Inside the focus knob of a microscope, a small driving gear turns this double gear, which turns a larger wheel on the driver's own axis. It makes the first two steps of a reduction.
- Module 0.5, 20 degrees. Its pin stands 9.0 mm from the common axis.
- Heights from the pin's shoulder: driven wheel 0.1 to 2.5 mm; a 6 mm clip on the common axis 2.5 to 3.1; driving gear 3.1 to 6.1; end stop at 6.1.
- Driving gear: brass, 11 teeth, profile shift +0.3 module.
- Driven wheel: acetal, 27 teeth, profile shift -0.3 module.
- Reduction wanted across the two meshes: between 6.5 and 7 to 1.
- Pin: cast zinc, 2 mm.
- The driver slips at 0.015 N m at the most.
- Light grease, turned by fingers. Yearly need: 20,000.

The centre distance fixes the tooth sums at 36 for both meshes, so the wheel gets 25 teeth against 11 and the pinion 9 against 27. That gives 25/11 x 27/9 = 6.8 to 1. Moulding both in one piece of PA6 keeps them in step without a joint, and nylon runs well on brass and acetal.

The wheel takes a shift of -0.3 module and the pinion +0.3, to match their partners. Nine teeth shifted outward grow pointed, so I cut the tips to 0.9 module. That leaves 0.19 mm of land where full height would leave 0.1 mm.

The pinion is 3.3 mm long, which lifts the 2.4 mm wheel over the clip. The whole gear is 5.7 mm long in 6.1 mm of room, and it stays in mesh at either end of that play. The bore is 2.2 mm, with 0.7 mm of nylon under the pinion's roots. The pinion's teeth carry about 15 N at slip. They are the hardest worked and need a test.

The part in FreeCAD (millimetres):

```python
"""Lay gear. The wheel stands on z = 0; its pinion reaches down to z = -3.3, the end toward the pin's shoulder."""

from math import acos, cos, pi, sin, tan
import FreeCAD as App
import Part
from FreeCAD import Vector

CLIP_T = 0.6
MODULE = 0.5
SHIFT = 0.3
SHORT_TIP = 0.9
LAY_TEETH = (25, 9)
CAGE_X = 23
CAGE_T = 3.5
NUT_T = 2
LAY_PIN = 2
GEAR_X = CAGE_X + CAGE_T + NUT_T + 0.5
GEAR_W = 4
WHEEL_W = 2.4
GEAR_PLAY = 0.2
LAY_X = GEAR_X + GEAR_W + GEAR_PLAY
SUN_X = LAY_X + WHEEL_W + CLIP_T


def gear(teeth, shift=0, backlash=0.05, tip=1, root=1.25):
    """Involute outline, 20 degrees, with a tooth on +x."""
    pitch_r = MODULE * teeth / 2
    base_r, tip_r, root_r = pitch_r * cos(pi / 9), pitch_r + MODULE * (tip + shift), pitch_r - MODULE * (root - shift)
    involute = lambda r: tan(a := acos(min(base_r / r, 1))) - a
    half = lambda r: (pi / 2 + 2 * shift * tan(pi / 9) - backlash / MODULE) / teeth + involute(pitch_r) - involute(r)
    low = max(base_r, root_r)
    mid = (low + tip_r) / 2

    def spot(r, k, side):
        angle = 2 * pi * k / teeth + side * half(r)
        return Vector(r * cos(angle), r * sin(angle), 0)

    outline = []
    for k in range(teeth):
        if root_r < low:
            outline.append(Part.makeLine(spot(root_r, k, -1), spot(low, k, -1)))
        outline += [
            Part.Arc(spot(low, k, -1), spot(mid, k, -1), spot(tip_r, k, -1)).toShape(),
            Part.makeLine(spot(tip_r, k, -1), spot(tip_r, k, 1)),
            Part.Arc(spot(tip_r, k, 1), spot(mid, k, 1), spot(low, k, 1)).toShape(),
        ]
        if root_r < low:
            outline.append(Part.makeLine(spot(low, k, 1), spot(root_r, k, 1)))
        outline.append(Part.makeLine(spot(root_r, k, 1), spot(root_r, (k + 1) % teeth, -1)))
    return Part.Face(Part.Wire(outline))


teeth = LAY_TEETH
pinion_w = SUN_X + 0.3 - LAY_X
bore = LAY_PIN + GEAR_PLAY

wheel = gear(teeth[0], -SHIFT, tip=SHORT_TIP).extrude(Vector(0, 0, WHEEL_W))
pinion = gear(teeth[1], SHIFT, tip=SHORT_TIP).extrude(Vector(0, 0, -pinion_w))
hole = Part.makeCylinder(bore / 2, pinion_w + WHEEL_W + 2, Vector(0, 0, -pinion_w - 1))
pair = wheel.fuse(pinion).cut(hole).removeSplitter()

result = pair
Part.show(result)
```
